On a robot track's carriage, one side must take its direction from the master rail. The part lies on that rail's two bearing blocks, under the deck, and carries the line into the deck. One per track, 80 a year.

Datum: x from the robot's axis, y from the rail's middle toward the track's centre, z from the blocks' tops.
- Blocks at x -125 and 325, 60 wide, each with four M8 threads on 60 x 40. Their screws come from above through the deck.
- The blocks' sides at y = +30 are the reference. Clamps at y = -31 push them there; each has an M5 screw at z = 6, in line with its block.
- The deck is screwed and dowelled on top.
- Crash plates go on both ends, at x -197 and 557, each with two M8 screws at y -22 and 6. Each takes 14 kN on average.
- 4 mm oil tubes cross at x -30 and 230.
- Beyond y = 37 nothing may hang lower than z = -6: a guard lies there.

The reference needs a shoulder that touches both blocks at once. I make the part as one S235 bar, 754 mm long, and mill the seat and the shoulder in one set-up, so the two stay square and straight. The shoulder is 9 mm wide and hangs 4 mm down, which clears the guard.

The bar runs from y = -31 to 39. The outer edge stands 1 mm proud of the blocks and gives the clamps a heel. Thickness is 19 mm: the M8 threads in its ends, 20 deep, keep 5.5 mm of steel above and below. The crash force goes along the bar.

Block screws pass through 9 mm holes. Two M8 threads and two 8 mm dowel holes tie the bar to the deck; the dowels keep the line once it is set.

Notches 20 mm wide let the oil tubes through under the bar. They cut 8 mm into it and leave 11, and the deck screwed on top stiffens it there.

The model, in FreeCAD:

```python
"""Master bearer. Its shoulder takes the sides of the master rail's blocks, and so carries that rail's line into the deck"""

import FreeCAD as App
import Part
from FreeCAD import Vector

BEAM_Y = 250
PAD_T = 15
RACK_PAD_W = 85
RACK_PAD_IN = 180
RAIL_W = 28
BLOCK_L = 120
BLOCK_W = 60
BLOCK_HOLES = (60, 40)
NIPPLE_L = 10
CLAMP_Z = 3
CLAMP_HOLE = 6
CLAMP_TOE = RACK_PAD_IN + RACK_PAD_W - BEAM_Y - RAIL_W / 2
BLOCK_XS = (-125, 325)
BEARER_T, LEDGE_W, LEDGE_H, OIL_NOTCH, OIL_REACH = 19, 9, 4, (20, 8), 25
STRIKE_XS = (-209, 569)
STRIKER_T = 12
STRIKER_PITCH = 28
BEARER_XS, STRIKER_TAP = (STRIKE_XS[0] + STRIKER_T, STRIKE_XS[1] - STRIKER_T), 20
BLOCK_TAPS = [(a * BLOCK_HOLES[0] / 2, b * BLOCK_HOLES[1] / 2) for a in (-1, 1) for b in (-1, 1)]
BLOCK_SCREWS = [(middle + x, y) for middle in BLOCK_XS for x, y in BLOCK_TAPS]
NIPPLE_XS = [x + way * (BLOCK_L / 2 + NIPPLE_L) for x, way in zip(BLOCK_XS, (1, -1))]
OIL_XS = [x + way * OIL_REACH for x, way in zip(NIPPLE_XS, (1, -1))]  # where the blocks' oil lines pass under the bearers
BEARER_SCREWS = (85, 530)
BEARER_PINS = (-65, 490)
PIN_D = 8
PIN_TIGHT = 0.03
BUFFER_Y = 258
CLEAR = {4: 4.5, 5: 5.5, 6: 6.6, 8: 9, 10: 11, 12: 13.5, 16: 17.5}

TAP_M5 = 12
STRIKER_YS = [s * STRIKER_PITCH / 2 for s in (-1, 1)]
MASTER_EDGES, BEARER_CLAMP_Z = (-BLOCK_W / 2 - CLAMP_TOE, BLOCK_W / 2 + LEDGE_W), PAD_T - CLAMP_Z


def striker_taps(side):
    """(x, y, way out) of the holes in the ends of the bearer on that side."""
    return [(x, side * (BUFFER_Y - BEAM_Y) + y, way) for x, way in zip(BEARER_XS, (-1, 1)) for y in STRIKER_YS]


def bearer_bar(edges, side):
    """Lies on two blocks, stiffens the deck's overhang and backs the strikers"""
    bar = Part.makeBox(BEARER_XS[1] - BEARER_XS[0], edges[1] - edges[0], BEARER_T, Vector(BEARER_XS[0], edges[0], 0))
    holes = []
    for d, spots in ((CLEAR[8], BLOCK_SCREWS), (8, [(x, 0) for x in BEARER_SCREWS]), (PIN_D - PIN_TIGHT, [(x, 0) for x in BEARER_PINS])):
        for x, y in spots:
            holes.append(Part.makeCylinder(d / 2, BEARER_T + 2, Vector(x, y, -1)))
    for x, y, way in striker_taps(side):
        holes.append(Part.makeCylinder(8 / 2, STRIKER_TAP, Vector(x, y, BEARER_T / 2), Vector(-way, 0, 0)))
    return bar.cut(holes)


ledge = Part.makeBox(BEARER_XS[1] - BEARER_XS[0], LEDGE_W, LEDGE_H, Vector(BEARER_XS[0], MASTER_EDGES[1] - LEDGE_W, -LEDGE_H))
bearer = bearer_bar(MASTER_EDGES, -1).fuse(ledge).removeSplitter()

cuts = []
for x in OIL_XS:  # the oil lines come in here, over the rack guard
    cuts.append(Part.makeBox(OIL_NOTCH[0], 2 * BLOCK_W, LEDGE_H + OIL_NOTCH[1], Vector(x - OIL_NOTCH[0] / 2, -BLOCK_W, -LEDGE_H)))
for x in BLOCK_XS:
    cuts.append(Part.makeCylinder(5 / 2, TAP_M5, Vector(x, MASTER_EDGES[0], BEARER_CLAMP_Z - CLAMP_HOLE), Vector(0, 1, 0)))

result = bearer.cut(cuts).removeSplitter()
Part.show(result)
```
